Liquid must leave a crop-spraying drone as even drops whose size follows motor speed, and this spinning part makes them; 60,000 are needed a year. From the lower end of the motor's 6 mm shaft, which has a flat 2.2 mm off its axis and an M3 thread in its end, the motor's face is 7 mm up and 54 mm across, and liquid falls from a 6 mm hole in that face, 13 mm off the axis. It turns at up to 12,000 rpm with 3.3 L a minute, or about 5,300 rpm with 7.5 L, the motor gives 0.08 N·m, and pesticides wet it all day.

Drop size depends on rim speed, and torque on flow times radius squared. At 68 mm across the rim reaches 43 m/s, and throwing 3.3 L a minute (0.055 kg/s) takes 0.055 × 43 × 0.034 = 0.08 N·m, all the motor has. A larger disc would have to run slower.

The disc is 2.5 mm thick. Liquid lands 10 to 16 mm from the axis, just inside twelve vanes that start at 17 mm and bring it up to speed. Thirty teeth at the rim divide it into streams. They stand 5.5 mm high, outside the motor's face. Spin pulls each with about 2.4 N, only 1.7 MPa at its foot.

A D-shaped bore takes the torque, and an M3 screw through the floor holds the disc on. I mould it in PPS-GF40, which resists the chemicals and hardly swells in water, so balance and bore last. All features rise from one side, so the mould is a simple two-part one.

The model, in CadQuery:

```python
"""Atomizer disc: z runs up toward the motor from the disc's underside, and the shaft's lower end stands on the floor at z = 2.5."""

from math import radians, sqrt, tan
import cadquery as cq

DRAFT = 1


def lean(height, angle=DRAFT):
    return height * tan(radians(angle))


def drafted_block(length, width, height, draft=DRAFT):
    """A block standing on the origin; all four sides narrow by the draft on the way up."""
    inset = lean(height, draft)
    return (
        cq.Workplane("XZ")
        .wedge(
            length, height, width,
            inset, inset, length - inset, width - inset,
            centered=(True, False, True),
        )
        .val()
    )


SPRAY_DISC_D, SPRAY_TEETH = 68, 30


def make_atomizer_disc():
    tooth = drafted_block(3.5, 1.8, 5.5, 2)
    vane = drafted_block(10, 1.6, 3, 2)

    plate = cq.Solid.makeCone(SPRAY_DISC_D / 2, SPRAY_DISC_D / 2 - lean(2.5, 2), 2.5)
    hub = cq.Solid.makeCone(10.5 / 2, 10.5 / 2 - lean(3, 2), 3, cq.Vector(0, 0, 2.5))

    floor = cq.Workplane("XY", origin=(0, 0, 2.5))
    flat = sqrt((6.1 / 2) ** 2 - 2.25**2)
    bore = (
        floor.moveTo(2.25, flat)
        .threePointArc((-6.1 / 2, 0), (2.25, -flat))
        .close()
        .extrude(3)
    )
    hole = cq.Workplane("XY").circle(3.2 / 2).extrude(2.5)

    teeth = floor.polarArray(31.25, 0, 360, SPRAY_TEETH).eachpoint(
        lambda loc: tooth.moved(loc), useLocalCoordinates=True
    )
    vanes = floor.polarArray(22, 0, 360, 12).eachpoint(
        lambda loc: vane.moved(loc), useLocalCoordinates=True
    )
    return (
        cq.Workplane(obj=plate)
        .union(cq.Workplane(obj=hub))
        .cut(bore)
        .cut(hole)
        .union(teeth)
        .union(vanes)
    )


result = make_atomizer_disc()
```
